An electrician opens this cover to reach the terminals of a flameproof motor box (group IIB, 15 bar test pressure) that stands in coal dust and is hosed down. From the centre of the box's flat 76 × 99 mm face, the opening is 40.4 × 63.4 mm at its milled mouth and 42 × 65 mm with 14 mm corners behind it, and four M5 holes, tapped 12 mm deep, lie on a 62 × 85 mm rectangle. The joint needs 12.5 mm of unbroken metal between opening and seal, and the outside carries a 38 × 70 mm rating plate on four 2 mm grooved pins at 31 × 63 mm; yearly need 900.

The flat joint decides the layout. An O-ring groove, 2.7 mm wide and 1.55 mm deep, runs round the opening with 12.5 mm of metal inside it, measured from the larger, cored size. From the milled mouth it is 13.3 mm. Its wide corners leave the four screws outside the seal, so none of them opens a way into the box.

At 15 bar the area inside the groove's centre line, about 5,800 mm², pushes with 8.7 kN, or 2.2 kN a screw. The lid is therefore 13 mm thick, with 10 mm left under the screw heads. The highest stress is beside those heads, estimated at 80 MPa against a yield of about 90 MPa as cast, so the pressure test must confirm it.

A356 is sand cast with 1.5° of draft and a 5 mm bevel, and the joint face is milled. The rating plate's holes are blind, 4 mm deep.

The part in build123d (millimetres):

```python
"""Terminal lid."""

from functools import cache
from math import radians, tan
from build123d import *

CLEARANCE = {3: 3.4, 4: 4.5, 5: 5.5, 6: 6.6, 8: 9, 10: 10.5, 16: 18}
DRILL_POINT = 140
DRAFT = 1.5
EDGE_BREAK = 0.3  # on cut edges that a hand meets
CASE_SCREW = 5
FLAME_PATH = 12.5
TERMINAL_W = 76
TERMINAL_L = 99
TERMINAL_R = 6
POCKET_W = 42
POCKET_L = 65
POCKET_R = 14
LID_T, LID_BEVEL, LID_SCREWS, LID_SEAT = 13, 5, (62, 85), 10  # all lids are sized as cast for an overpressure test at 15 bar
PLATE_W = 38
PLATE_L = 70
RIVET_D = 2
RIVET_L = 4
RIVET_EDGE = 3.5
COVER_GROOVE_DEPTH = 1.55
LID_GROOVE_W = 2.7
LID_GROOVE_OFFSET = FLAME_PATH + LID_GROOVE_W / 2
FLIP = Rot(180, 0, 0)


def corners(width, height):
    return [(i * width / 2, j * height / 2) for i, j in ((-1, -1), (1, -1), (1, 1), (-1, 1))]


def half_section(outline):
    with BuildSketch(Plane.XZ) as section:
        Polygon(*[(d / 2, z) for d, z in outline], align=None)
    return section.sketch


def face_rim(part, place):
    """The outline of a piece's outermost flat face that looks along the place's z axis."""
    plane = Plane(place)
    return part.faces().filter_by(plane).sort_by(Axis(plane.origin, plane.z_dir))[-1].outer_wire()


@cache
def blind_hole(diameter, depth):
    with BuildPart() as hole:
        revolve(half_section([(0, 0), (diameter, 0), (diameter, -depth), (0, -depth - diameter / 2 / tan(radians(DRILL_POINT / 2)))]))
    return hole.part


RIVET_HOLES = corners(PLATE_W - 2 * RIVET_EDGE, PLATE_L - 2 * RIVET_EDGE)


def lid_blank(width, length, radius, thickness, bevel):
    with BuildPart() as blank:
        with BuildSketch():
            RectangleRounded(width, length, radius)
        extrude(amount=thickness, taper=DRAFT)
        chamfer(blank.edges().group_by(Axis.Z)[-1], bevel)
    return blank.part


def lid_groove_line(width, length, radius):
    """The middle of the O-ring's groove round an opening: width, length, corner radius."""
    return width + 2 * LID_GROOVE_OFFSET, length + 2 * LID_GROOVE_OFFSET, radius + LID_GROOVE_OFFSET


def lid(outside, opening, screws, size, seat):
    """The screws of that size stand on ears that are `seat` thick."""
    width, length, radius = lid_groove_line(*opening)
    notch = 2 * size
    with BuildPart() as plate:
        add(lid_blank(*outside))
        chamfer(face_rim(plate.part, FLIP).edges(), EDGE_BREAK)
        with BuildSketch():
            RectangleRounded(width + LID_GROOVE_W, length + LID_GROOVE_W, radius + LID_GROOVE_W / 2)
            RectangleRounded(width - LID_GROOVE_W, length - LID_GROOVE_W, radius - LID_GROOVE_W / 2, mode=Mode.SUBTRACT)
        extrude(amount=COVER_GROOVE_DEPTH, mode=Mode.SUBTRACT)
        with BuildSketch(Plane.XY.offset(seat)):  # the screws' seats, open to the corners
            with Locations(*corners(screws[0] + notch, screws[1] + notch)):
                RectangleRounded(2 * notch, 2 * notch, notch / 2)
        extrude(amount=outside[3], mode=Mode.SUBTRACT)
        with Locations(*corners(*screws)):
            Hole(CLEARANCE[size] / 2)
    return plate.part


TERMINAL_LID = (TERMINAL_W, TERMINAL_L, TERMINAL_R, LID_T, LID_BEVEL), (POCKET_W, POCKET_L, POCKET_R), LID_SCREWS, CASE_SCREW, LID_SEAT

with BuildPart() as cover:
    add(lid(*TERMINAL_LID))
    with Locations(*[(x, y, LID_T) for x, y in RIVET_HOLES]):
        add(blind_hole(RIVET_D, RIVET_L), mode=Mode.SUBTRACT)

result = cover.part
```
